- Sits in the middle of a drone's folding propeller and holds its two hub plates apart.
- Datum: the shaft's axis and the lower plate's top face. x runs through both blade pivots.
- Plates are 14 mm apart, which is the blade root plus two thrust washers.
- Four M5 screws clamp the stack to the motor, on a 34 mm circle at 45 degrees to x.
- The shaft's head, 22 mm across, stands 3 mm up into this part's space.
- Blade roots of 16 mm radius turn on pivots at x = ±40. Each blade must fold at least 90 degrees either way.
- Loads: 260 N of lift, 17 N m of torque, and the screws' clamping force, which must not fade.
- Outdoors, pesticide mist. Needed: 100,000 a year.

Clamping force decides the material. A plastic block would creep under four M5 screws and let the hub loosen, so this one is die-cast A380, painted except on its two end faces. Paint on the two end faces would creep too: at 5 kN an M5 screw stretches only about 0.04 mm over the 20 mm stack, and a coat of paint is about as thick as that. With paint all over, the part would miss the need for lasting clamping force. So both end faces are masked before painting. Against the mist they have only the conversion coat that goes on under the paint, less than 0.001 mm thick and too thin for its creep to matter.

The joint needs the same of the motor's bell, which is painted too and carries the lower plate under the same screws. Its designer is asked to mask the bell's whole top face, 45 mm across.

It is a 35 mm square, 14 mm high. The corners point at the screws and the flat sides at the blades. That puts metal round each screw and still leaves 6.5 mm between the block and a blade's root.

The centre is cored to 22.2 mm at its narrow end and 23.2 mm at the other, so it passes over the shaft's head. The screw holes are cored too, from 5.5 mm. All holes widen the same way for draft, so the part needs no machining.

The model, in build123d:

```python
"""Hub spacer. Both end faces are masked before painting: paint would creep under the screws."""

import math
from build123d import *

X = Vector(1, 0, 0)
Z = Vector(0, 0, 1)
CLEAR = {3: 3.4, 4: 4.5, 5: 5.5, 6: 6.6, 8: 8.2}
PROP_PCD = 34
SPACER_H = 14
SHAFT_HEAD_D = 22
CUT = Mode.SUBTRACT


def tan(degrees):
    return math.tan(math.radians(degrees))


def polar(r, degrees):
    return r * math.cos(math.radians(degrees)), r * math.sin(math.radians(degrees))


def circle_of(d, count=4, start=45):
    return [polar(d / 2, start + 360 * k / count) for k in range(count)]


def outline(corners, r=0, inset=0):
    """A polygon with round corners; a corner is (x, y) or (x, y, its own radius)."""
    with BuildSketch() as sketch:
        points = [c[:2] for c in corners]
        area = sum(a[0] * b[1] - a[1] * b[0] for a, b in zip(points, points[1:] + points[:1]))
        Polygon(*(points if area > 0 else points[::-1]), align=None)
        for c in corners:
            if radius := c[2] if len(c) > 2 else r:
                fillet(sketch.vertices().sort_by_distance((*c[:2], 0))[0], radius)
        if inset:
            offset(amount=-inset)
    return sketch.sketch


def oblong(length, width, r=0, at=(0, 0)):
    return outline([(at[0] + i * length / 2, at[1] + j * width / 2) for i, j in ((1, 1), (-1, 1), (-1, -1), (1, -1))], r)


def prism(sketch, z0, z1, draft=0, mode=Mode.ADD):
    """The sketch at z0, drawn up or down to z1, narrowing by the draft."""
    return extrude(Pos(0, 0, z0) * sketch, abs(z1 - z0), dir=Z * math.copysign(1, z1 - z0), taper=draft, mode=mode)


def pegs(spots, d, z0, z1, draft=0, mode=Mode.ADD, place=Location()):
    """Round bosses or holes, d across at z0, narrowing by the draft toward z1."""
    end, plane = d / 2 - abs(z1 - z0) * tan(draft), Plane((0, 0, z0), X, Z * (z1 - z0))
    peg = Solid.make_cone(d / 2, end, abs(z1 - z0), plane) if draft else Solid.make_cylinder(end, abs(z1 - z0), plane)
    add([place * Pos(*spot) * peg for spot in spots], mode=mode)


def rod(d, z0, z1, draft=0, mode=Mode.ADD, place=Location()):
    pegs([(0, 0)], d, z0, z1, draft, mode, place)


with BuildPart() as spacer:
    prism(oblong(35, 35, 5.5), 0, SPACER_H, 1.5)
    rod(SHAFT_HEAD_D + 0.2, SPACER_H, 0, -2, CUT)
    pegs(circle_of(PROP_PCD), CLEAR[5], SPACER_H, 0, -2, CUT)

result = spacer.part
```
